- Rear upright of a switchgear cabinet, behind which four removable covers meet: two to the left and two to the right.
- Heights count from the cabinet's underside, widths from the joint between left and right covers.
- It stands between a floor rail that ends at 55 mm and a roof rail that starts at 2,245 mm. Both have 15 mm lips, and their rear faces are flush with the sealing face.
- A foam strip 15 mm wide runs down the joint and seals all four covers.
- Cover screws, 5.5 mm self-tapping with a 7.5 mm shoulder that seats on the upright, stand 20 mm to each side at 200, 950, 1,350 and 2,100 mm. They also earth the covers, so their seats on the upright stay bare.
- A 1.5 mm partition lies on the centre line from 61 to 1,964 mm, its edge about 2 mm inside the sealing face.
- Load: half of each cover, at most 4 × 25 / 2 = 50 kg.
- IP52 against dust and drips.
- 80 are needed a year.

A flat strip would give the covers a face, but little stiffness over a length of 2,190 mm. This upright is a shallow channel, 60 mm wide, with 15 mm flanges. It is open toward the inside of the cabinet, so the partition's edge can stand in it.

The width follows from what lies on the face. The foam takes 7.5 mm to each side of the joint. The screws' shoulders reach from 16 to 24 mm, and the flat ends at 25 mm, where the bend begins. Every shoulder therefore seats on flat metal, clear of the foam.

The ends are folded in by 15 mm too, and meet the lips of the floor and roof rails, where they are welded. Eight 4.4 mm pilot holes take the 5.5 mm screws.

Sheet of 1.9 mm DC01 is laser-cut and folded, then powder coated with the welded carcass. The eight screw seats are masked for this, because the covers are earthed through them.

The part in CadQuery (millimetres):

```python
"""Rear mullion. z = 0 is its lower end, 55 above the cabinet's underside; y points into the cabinet."""

import cadquery as cq

SHEET = 1.9  # carcass, doors, covers, mounting plates, and the partitions that carry terminals
LONG_RADIUS = 3.2  # inside the long bends of carcass, plates and rear covers; all others have one thickness
CORNER_GAP = 0.2  # between the flanges of a pan; the weld that closes it is not drawn
DOORS_HIGH = 2000
BUS_CHAMBER = 300
TALL = DOORS_HIGH + BUS_CHAMBER
WIDTH = dict(enumerate((700, 400, 600, 300, 550, 400, 500, 300, 600, 400, 300, 300, 300, 600, 400, 300), 1))  # by column
SECTIONS = {"Incomer": (1,), "Feeder": (2, 3, 4, 5), "Drive": (6, 7, 8, 9, 10), "Starter": (11, 12, 13), "Low": (14, 15, 16)}
LENGTH = {name: sum(WIDTH[c] for c in columns) for name, columns in SECTIONS.items()}
FACE = 30  # sealing face beside an opening
WIDE_FACE = 55  # where a cover is screwed on
LIP = 15
WHOLE_COVER = 700
REAR_SCREW_X, REAR_SCREW_Z = 20, 200
COVER_PILOT = 4.4


def spread(count, pitch):
    """Evenly spaced about 0."""
    return [(k - (count - 1) / 2) * pitch for k in range(count)]


def rear_screw_heights(wide, high):
    middle = spread(2, 2 * REAR_SCREW_Z) if wide > WHOLE_COVER else [0]
    return REAR_SCREW_Z, *[high / 2 + z for z in middle], high - REAR_SCREW_Z


def block(x0, x1, y0, y1, z0, z1):
    """Box by its limits."""
    return cq.Workplane("XY", origin=(x0, y0, z0)).box(x1 - x0, y1 - y0, z1 - z0, centered=False)


def pan(x0, x1, z0, z1, deep, radius):
    """A sheet on y = 0 with four flanges folded back."""
    bend, end = radius + SHEET, SHEET + CORNER_GAP

    # bends along the sides
    sides = block(x0, x1, 0, deep, z0 + bend, z1 - bend).edges("|Z and <Y").fillet(bend)
    sides = sides.cut(
        block(x0 + SHEET, x1 - SHEET, SHEET, deep, z0 + bend, z1 - bend).edges("|Z and <Y").fillet(radius)
    )

    # bends along the ends
    ends = block(x0 + bend, x1 - bend, 0, deep, z0, z1).edges("|X and <Y").fillet(bend)
    ends = ends.cut(
        block(x0 + bend, x1 - bend, SHEET, deep, z0 + SHEET, z1 - SHEET).edges("|X and <Y").fillet(radius)
    )

    part = sides.union(ends)
    flanges = [(x, x + SHEET, z0 + end, z1 - end) for x in (x0, x1 - SHEET)] + [(x0 + end, x1 - end, z, z + SHEET) for z in (z0, z1 - SHEET)]
    for u0, u1, v0, v1 in flanges:
        part = part.union(block(u0, u1, bend, deep, v0, v1))  # the flanges close up at the corners
    return part


length = TALL - 2 * WIDE_FACE
screws = [(way * REAR_SCREW_X, z - WIDE_FACE) for way in (-1, 1) for z in rear_screw_heights(LENGTH["Feeder"], TALL)]

pilots = cq.Workplane("XZ").pushPoints(screws).circle(COVER_PILOT / 2).extrude(-SHEET)

result = pan(-FACE, FACE, 0, length, LIP, LONG_RADIUS).cut(pilots)
```
